The front of a wafer bowl, with its door, hangs on a flat front plate. This cross-member carries that plate between the two side walls of a sliding frame. The plate leans back 10°, and the frame slides level. Positions are from the bowl's axis, along the plate.

- The side walls are 400 mm apart.
- The front plate is 6 mm thick and ends 262 mm below the axis. Countersunk M6 × 12 screws come through it, 235 mm below the axis, at 55 and 130 mm to each side.
- Two pushbuttons are fixed on the right, 182.5 mm out, at 190 and 239 mm below the axis. Their ring nuts, 27 mm across flats, lie against the plate's back.
- When the frame slides, the rim of a drip pan passes underneath, about 305 mm below the axis.
- Two such frames, with all they carry and their cabinet, weigh 290 kg. Take a quarter of that weight as the load: 711 N.
- Drips of water are likely.
- 120 a year are wanted, to be joined to side walls of 304.

The member lies flat against the back of the front plate, so a single plate of 304 is enough. It is laser-cut and welded between the side walls.

At 6 mm thick it gives the M6 screws a thread as long as their diameter, and the 12 mm screws end flush. The plate rises to 220 mm below the axis around the screws. Toward the sides it drops to 266 mm, because the lower button's ring nut reaches down to about 255 mm in the same layer. Both ends are alike, so the plate can't be fitted the wrong way round.

The lower edge stops at 303 mm, about 2 mm above the passing pan. This leaves ends 37 mm high. Even if each half acted as a cantilever, with its load midway between its screws, the stress there would be 356 × 107.5 / (6 × 37² / 6) = 28 N/mm². There is strength to spare, so two slots of 118 × 28 mm take out 0.3 kg.

CAD program (OpenSCAD, mm):

```openscad
// Apron.

$fn = 96;

TILT = 10;
TRACK_Z = -320;  // the track's running face, plumb below the bowl's axis at the door
PLATE_DEPTH = 27;
PLATE_T = 6;
APRON_SCREWS = [for (x = [-130, -55, 55, 130]) [x, -235]];
SIDE_X = 200;
WEB_T = 6;
RUNNER = [25, 8];
GLIDE_T = 1;
SIDE_Z = TRACK_Z + GLIDE_T + RUNNER[1];
APRON_EDGE = [[SIDE_X, -266], [155, -266], [145, -220], [45, -220], [40, -236]];
APRON_SLOT = [[30, -275], [120, -275]];
APRON_SLOT_W = 28;
SIDES = [-1, 1];

function symmetric(half) =
    concat(half, [for (i = [len(half) - 1 : -1 : 0]) [-half[i][0], half[i][1]]]);

// Where a cross plate at this depth ends, just above the runners.
function web_foot(depth) =
    round((SIDE_Z + 6 + (depth + WEB_T) * sin(TILT)) / cos(TILT));

module discs(spots, diameter) {
    for (spot = spots)
        translate(spot) circle(d = diameter);
}

module strap(start, end, width) {
    hull() discs([start, end], width);
}

module apron() {
    translate([0, 0, -WEB_T])
        linear_extrude(WEB_T)
            difference() {
                polygon(symmetric(concat([[SIDE_X, web_foot(PLATE_DEPTH + PLATE_T)]], APRON_EDGE)));
                for (side = SIDES)
                    strap([side * APRON_SLOT[0][0], APRON_SLOT[0][1]],
                          [side * APRON_SLOT[1][0], APRON_SLOT[1][1]],
                          APRON_SLOT_W);
                discs(APRON_SCREWS, 6);
            }
}

apron();
```
